Please take on the long link between elbow and wrist of a camera robot: 12 a year, no heavier than 8 kg, because the shoulder lifts it all day.

Its two end faces are 915 mm apart on one axis. Measured from the elbow face:

- Elbow end: recess 100 mm across and 6.5 mm deep, eight M8 threads on a 124 mm circle, an 8 mm pin at radius 62. The housing beside it is 184 mm across, and the joint should look continuous.
- Wrist end: the same recess, eight M6 threads on a 114 mm circle, a 6 mm pin at radius 57. The wrist's collar is 128 mm across.

With the cable clips on top, both pins are on the left as one looks toward the wrist, midway between two threads, and stand 8 mm out of their faces.

Five cables, a 17 mm bundle, run through and twist by 270° each way. Customers clip camera cables on top at about 325 and 745 mm; no screw may enter the bore there.

Bending reaches 2,690 N m at the elbow end, and about 6,000 in a rare crash. Screws go in from outside.

A round tube suits bending from every side, since this link rolls. It is sand cast in A356, T6, round one core, then turned at both ends. That gives flanges, ribs and pads in one piece without a die.

The tube is 100 mm outside with a 7 mm wall: 2,690 N m / 44,500 mm³ = 60 MPa. A crash gives 135, a thin margin to yield. The casting weighs about 7 kg, and its 86 mm bore lets the cables twist freely.

The elbow flange is 184 mm across and 18 mm thick at its rim. Four gussets, 14 mm thick, run its load into the tube over 127 mm. The wrist collar is 128 mm across and 20 mm thick, and the tube flares into it. Milled seats give the screw heads flat ground. The back of the elbow flange stays as cast and leans by 1.5°, which thickens the flange by 1.1 mm at the tube: a square back would be a wall 42 mm high with no draft, and would tear the sand as the pattern is drawn.

Each end has a 99.93 mm spigot, 5 mm high, that centres the joint; a pin hole clocks it. The two cable pads stand 4 mm out and 4 mm into the bore, so their 8 mm deep M5 holes stay blind.

The part in build123d (millimetres):

```python
"""Forearm tube. It lies along x with the cable pads on top, toward +z; the elbow face is at x = 330, the wrist face at x = 1245."""

import functools
import math
from typing import NamedTuple
from build123d import *

FOREARM_L = 1800  # from the elbow's axis to the wrist's, along the forearm
STOCK = 3  # on the machined faces of castings
DRAFT = 1.5  # of cast walls, in degrees, where no other is given; the pads and gussets here have 3
LEAD = 0.6  # lead-in of bores and spigots
EDGE = 0.3  # cut edges that a hand meets are broken by this much
FIT = 0.07
MARK = (3, 1.5)  # zero marks: a pair lines up when its axis is at zero, and the encoder's count within that turn of the motor does the rest
PITCH = {3: 0.5, 4: 0.7, 5: 0.8, 6: 1, 8: 1.25, 10: 1.5, 12: 1.75, 16: 2, 20: 2.5}
CLEAR = {3: 3.4, 4: 4.5, 5: 5.5, 6: 6.6, 8: 9, 10: 11, 12: 13.5, 16: 17.5, 20: 22}
SINK = {4: 8, 5: 10, 6: 11, 8: 15, 10: 18, 12: 20, 16: 28, 20: 36}  # counterbores and spot faces
DOWN = (Align.CENTER, Align.CENTER, Align.MAX)


def above(z, x=0, y=0):
    return Plane((x, y, z), (1, 0, 0), (0, 0, 1))


def below(z, x=0, y=0):
    return Plane((x, y, z), (1, 0, 0), (0, 0, -1))


def left(y, x=0, z=0):
    return Plane((x, y, z), (1, 0, 0), (0, 1, 0))


def front(x, y=0, z=0):
    return Plane((x, y, z), (0, 1, 0), (1, 0, 0))


def rear(x, y=0, z=0):
    return Plane((x, y, z), (0, 1, 0), (-1, 0, 0))


def polar(r, angle):
    return r * math.cos(math.radians(angle)), r * math.sin(math.radians(angle))


def circle(pcd, count, start=0.0):
    return [polar(pcd / 2, start + 360 * k / count) for k in range(count)]


def corners(x, y):
    return [(x, y), (-x, y), (-x, -y), (x, -y)]


def slope(height, angle=DRAFT):
    return height * math.tan(math.radians(angle))


class Screws(NamedTuple):
    """A set of like screws. face is the tapped face, looking toward the heads, which bear grip above it."""

    face: Plane
    spots: list
    d: int
    length: int
    grip: float
    kind: str = "ISO4762"
    washer: tuple = (0, 0, 0)  # bore, diameter, thickness; it is part of the grip

    @property
    def depth(self):
        """Of the full thread."""
        return math.ceil(self.length - self.grip + 1.5 * PITCH[self.d])

    @property
    def heads(self):
        return self.face.offset(self.grip)

    @property
    def seat(self):
        """What the washers lie on, or else the heads."""
        return self.heads.offset(-self.washer[2])

    @property
    def sink(self):
        return self.washer[1] + 1 if self.washer[1] else SINK[self.d]


class Dowels(NamedTuple):
    """Pins that clock a joint. Half of each is pressed into face, which looks toward the piece that slips over them."""

    face: Plane
    spots: list
    d: int
    length: int
    diamond: bool = False  # the free half bears only across the line to the spigot

    @property
    def depth(self):
        return self.length / 2


BARREL_R = 99
BARREL_NOSE_R = 92
SPINDLE_END = 330
ROOT_X, ROOT_T, GUSSET_END, GUSSET_T = SPINDLE_END, 18, 475, 14  # the elbow flange is ROOT_T thick at its rim; its back leans by the draft
TUBE_R, TUBE_WALL = 50, 7
COLLAR_X, COLLAR_R, COLLAR_T, COLLAR_FLARE = 1245, 64, 20, (26, 70)  # the tube flares into the collar: length, radius
TUBE_SPIGOT = (100, 5)
ROOT_SEAT, COLLAR_SEAT = (14, 28, 6), (32, 19, 3.5)  # milled seats of the screws: length, width, corner
TUBE_MARK = left(BARREL_NOSE_R, ROOT_X + 6)  # for the axis that this link rolls about
TUBE_PADS, TUBE_PAD, TUBE_PAD_RISE = (655, 1075), (44, 22, 8), 4  # for the clips of a camera loom; they stand as far into the bore, so that their holes stay blind
TUBE_PAD_HOLES, TUBE_PAD_THREAD = [(x + u, 0) for x in TUBE_PADS for u in (-12, 12)], (5, 8)
ROOT_SCREWS = Screws(front(ROOT_X), circle(124, 8, 22.5), 8, 30, 17.6, washer=(8.4, 16, 1.6))
ROOT_DOWEL = Dowels(ROOT_SCREWS.face, [(62, 0)], 8, 16)
FORK_X = COLLAR_X - FOREARM_L  # the wrist face as measured from the wrist's axis; the wrist's screws and pin are placed from there
COLLAR_SCREWS = Screws(rear(FORK_X), circle(114, 8, 22.5), 6, 35, COLLAR_T + 1.6, washer=(6.4, 12, 1.6))
COLLAR_DOWEL = Dowels(COLLAR_SCREWS.face, [(57, 0)], 6, 16)


def outline(points, plane=Plane.XY):
    """A polygon on a plane. A third number rounds that corner, or chamfers it if it is negative."""
    with BuildSketch(mode=Mode.PRIVATE) as shape:
        Polygon(*[p[:2] for p in points], align=None)
        for x, y, size in [p for p in points if len(p) > 2]:
            corner = shape.vertices().sort_by_distance((x, y, 0))[0]
            fillet(corner, size) if size > 0 else chamfer(corner, -size)
    return plane * shape.sketch


def slab(width, height, r, plane=Plane.XY, x=0, y=0):
    """A rectangle with round corners on a plane."""
    return outline([(x + u, y + v, r) for u, v in corners(width / 2, height / 2)], plane)


def turned(points, plane=Plane.XY, mode=Mode.ADD):
    """Revolves the section (radius, height) about the plane's normal."""
    revolve(outline(points, Plane(plane.origin, plane.x_dir, -plane.y_dir)), Axis(plane.origin, plane.z_dir), mode=mode)


def pad(plane, width, height, r, rise, sunk, mode=Mode.ADD):
    """A drafted pad that stands rise above the plane and reaches sunk below it."""
    more = slope(rise + sunk, 3)
    loft([slab(width + 2 * more, height + 2 * more, r + more, plane.offset(-sunk)), slab(width, height, r, plane.offset(rise))], mode=mode)


def drilled(plane, spots, d, depth):
    with Locations(plane):
        with Locations(*spots):
            Cylinder(d / 2, depth, align=DOWN, mode=Mode.SUBTRACT)


def cleared(screws, heads=None, sink=0):
    """Clearance holes from the plane that the heads or their washers bear on, with counterbores of that depth above it."""
    heads = heads or screws.seat
    drilled(heads, screws.spots, CLEAR[screws.d], screws.grip - screws.washer[2])
    if sink:
        drilled(heads.offset(sink), screws.spots, screws.sink, sink)


def slipped(dowels, face=None):
    """The blind holes of the piece that lies on face."""
    drilled((face or dowels.face).offset(dowels.depth + 1), dowels.spots, dowels.d, dowels.depth + 1)


def marked(*faces):
    for face in faces:
        drilled(face.offset(1), [(0, 0)], MARK[0], MARK[1] + 1)


@functools.cache
def forearm_skin():
    root, back, (flare, blend) = ROOT_X + ROOT_T, COLLAR_X - COLLAR_T, COLLAR_FLARE
    r, start, end = TUBE_SPIGOT[0] / 2 + STOCK, ROOT_X - TUBE_SPIGOT[1], COLLAR_X + TUBE_SPIGOT[1]
    with BuildPart() as skin:
        turned([(0, start), (r, start), (r, ROOT_X - STOCK), (BARREL_NOSE_R, ROOT_X - STOCK), (BARREL_NOSE_R, root, 3), (TUBE_R, root + slope(BARREL_NOSE_R - TUBE_R), 3), (TUBE_R, back - flare, blend), (COLLAR_R - 1, back),
                (COLLAR_R + STOCK, back + 2), (COLLAR_R + STOCK, COLLAR_X + STOCK), (r, COLLAR_X + STOCK), (r, end), (0, end)], front(0))
        for angle in range(0, 360, 90):
            sections = [outline([(-GUSSET_T / 2, TUBE_R - 5), (GUSSET_T / 2, TUBE_R - 5), (GUSSET_T / 2 - slope(r - TUBE_R + 5, 3), r, 3), (slope(r - TUBE_R + 5, 3) - GUSSET_T / 2, r, 3)], front(x)).rotate(Axis.X, angle)
                        for x, r in ((root - 4, BARREL_NOSE_R - 1), (root + 16, BARREL_NOSE_R - 2), (GUSSET_END + 3, TUBE_R - 1))]
            loft(sections, ruled=True)
        for x in TUBE_PADS:
            pad(above(TUBE_R + TUBE_PAD_RISE, x), *TUBE_PAD, 0, 9)
    return skin.part


@functools.cache
def forearm_room():
    with BuildPart() as room:
        turned([(0, ROOT_X - 10), (TUBE_R - TUBE_WALL, ROOT_X - 10), (TUBE_R - TUBE_WALL, COLLAR_X + 10), (0, COLLAR_X + 10)], front(0))
        for x in TUBE_PADS:
            pad(below(TUBE_R - TUBE_WALL - TUBE_PAD_RISE, x), *TUBE_PAD, 0, TUBE_WALL, Mode.SUBTRACT)
    return room.part


def screw_seats():
    """The outlines, on their floors, of the pockets that seat the upper two screws of the root and of the collar."""
    found = []
    for screws, (length, width, r), x in ((ROOT_SCREWS, ROOT_SEAT, ROOT_SCREWS.seat.origin.X + ROOT_SEAT[0] / 2), (COLLAR_SCREWS, COLLAR_SEAT, COLLAR_X - COLLAR_T - COLLAR_SEAT[0] / 2)):
        y, z = screws.spots[1]
        found.append([slab(length, width, r, above(z - screws.washer[1] / 2 - 0.3), x, side * y) for side in (-1, 1)])
    return found


back, r, height = COLLAR_X - COLLAR_T, (TUBE_SPIGOT[0] - FIT) / 2, TUBE_SPIGOT[1]
with BuildPart() as tube:
    add(forearm_skin())
    add(forearm_room(), mode=Mode.SUBTRACT)
    for face in (rear(ROOT_X), front(COLLAR_X)):
        turned([(r, 0), (BARREL_R, 0), (BARREL_R, height), (r - LEAD, height), (r, height - LEAD)], face, Mode.SUBTRACT)
    turned([(COLLAR_R, back), (BARREL_R, back), (BARREL_R, COLLAR_X), (COLLAR_R - EDGE, COLLAR_X), (COLLAR_R, COLLAR_X - EDGE)], front(0), Mode.SUBTRACT)
    turned([(BARREL_NOSE_R - LEAD, 0), (BARREL_NOSE_R + LEAD, 0), (BARREL_NOSE_R + LEAD, 2 * LEAD)], front(ROOT_X), Mode.SUBTRACT)
    for angle in range(0, 360, 90):
        for seat in (seat for pair in screw_seats() for seat in pair):
            extrude(seat.rotate(Axis.X, angle), BARREL_R, dir=(0, *polar(1, angle + 90)), mode=Mode.SUBTRACT)
    cleared(ROOT_SCREWS)
    cleared(COLLAR_SCREWS, rear(back))
    slipped(ROOT_DOWEL)
    slipped(COLLAR_DOWEL, rear(COLLAR_X))
    drilled(above(TUBE_R + TUBE_PAD_RISE), TUBE_PAD_HOLES, *TUBE_PAD_THREAD)
    marked(TUBE_MARK)

result = tube.part
```
